A 3.5 kg game controller stands on a table or lies on a lap. Two of these pads under its flat steel bottom plate keep it from sliding and from scratching furniture.

- The powder-coated plate is 468.6 mm wide and 275.6 mm deep.
- Screw recesses 15 mm across lie in rows at the plate's middle and 212 mm to each side. They must stay open for service, which leaves a free strip 197 mm wide for each pad.
- The screw heads end level with the plate, so the pad alone keeps them off the table.
- A 10 N sideways push must not move the controller: friction of at least 0.3.
- A leaning player adds 150 N.
- 40,000 a year, put on by hand without tools.

Grip, a little height and quick fitting are all that is needed, so the pad is a flat piece of adhesive-backed foam, cut on a steel-rule die. The die is cheap, and it asks only for one thickness and a simple outline.

I make the pad nearly as large as the free strip: 186 x 268 mm. That leaves 5.5 mm to the screw recesses on each side, enough for hand placing, and about 3.8 mm to the plate's front and rear edges. The large area supports the plate almost everywhere, so a load from above goes straight to the table. With 150 N added to the weight, each pad carries 92 N on 49,800 mm², under 0.002 N/mm², so the foam hardly sinks.

It is 2 mm thick, which lifts plate and screw heads clear of the table. The corners have a 10 mm radius, because a sharp corner of a stuck-on pad is the first place to peel. Friction on real table tops remains to be tested.

The model, in OpenSCAD:

```openscad
// Pad.

$fn = 96;

pad_w = 186;
pad_d = 268;
pad_t = 2;
pad_r = 10;

linear_extrude(pad_t)
    offset(r = pad_r)
        square([pad_w - 2 * pad_r, pad_d - 2 * pad_r], center = true);
```
